We need the threaded core for a ball knob on a valve handle, 3,000 a year. A hard plastic ball of 31 mm is moulded round it under pressure, and no resin may reach the thread.

Positions are from the ball's centre, towards the rod. The steel rod has a 9.9 mm shoulder that tightens against the core at 12.5 mm. From there an M8 end, 12 mm long, goes into the core.

The hand pulls along the rod with up to 40 N and may push sideways with 112 N at the ball's centre. The core must neither pull out of the plastic nor turn in it when the knob is screwed on. Lines run at up to 93 °C.

The thread has to survive moulding and then hold for good. Brass C360 cuts quickly and cleanly, so the piece is turned and tapped from bar.

It is 12 mm in diameter and 20 long, from 12.5 mm on the rod's side to 7.5 beyond the centre. The 12 mm face gives the rod's 9.9 mm shoulder a full seat. The hole is blind, with about 1.8 mm of brass left under the drill's point, so resin cannot enter from behind. It is drilled 17 mm deep and tapped for 14, so the 12 mm rod end never bottoms before the shoulder seats.

A groove 3 mm wide and 10.5 in diameter fills with plastic and holds against the pull. It leaves 1.25 mm of wall outside the thread. A knurl, rolled on the outside and not drawn, is to stop it turning.

CAD program (OpenSCAD, mm):

```openscad
// Knob insert.

$fn = 96;

THREAD_D = 8;
INSERT_D = 12;
INSERT_L = 20;
INSERT_TOP = 12.5;
INSERT_CORE_D = 6.8;
INSERT_TAPPED = 14;
INSERT_DRILLED = 17;
WAIST_D = 10.5;
WAIST_W = 3;
WAIST_Z = 0;
DRILL_POINT = 140;
eps = 0.01;

function point_length(d) = d / 2 / tan(DRILL_POINT / 2);

module insert_outside() {
    difference() {
        translate([0, 0, INSERT_TOP - INSERT_L])
            cylinder(d = INSERT_D, h = INSERT_L);
        translate([0, 0, WAIST_Z])
            linear_extrude(WAIST_W)
                difference() {
                    circle(r = INSERT_D);
                    circle(d = WAIST_D);
                }
    }
}

// Tapped bore, core drill and drill point, down from z = 0
module tapped_hole() {
    rotate_extrude()
        polygon([
            [0, eps],
            [0, -INSERT_DRILLED - point_length(INSERT_CORE_D)],
            [INSERT_CORE_D / 2, -INSERT_DRILLED],
            [INSERT_CORE_D / 2, -INSERT_TAPPED],
            [THREAD_D / 2, -INSERT_TAPPED],
            [THREAD_D / 2, eps]
        ]);
}

difference() {
    insert_outside();
    translate([0, 0, INSERT_TOP])
        tapped_hole();
}
```
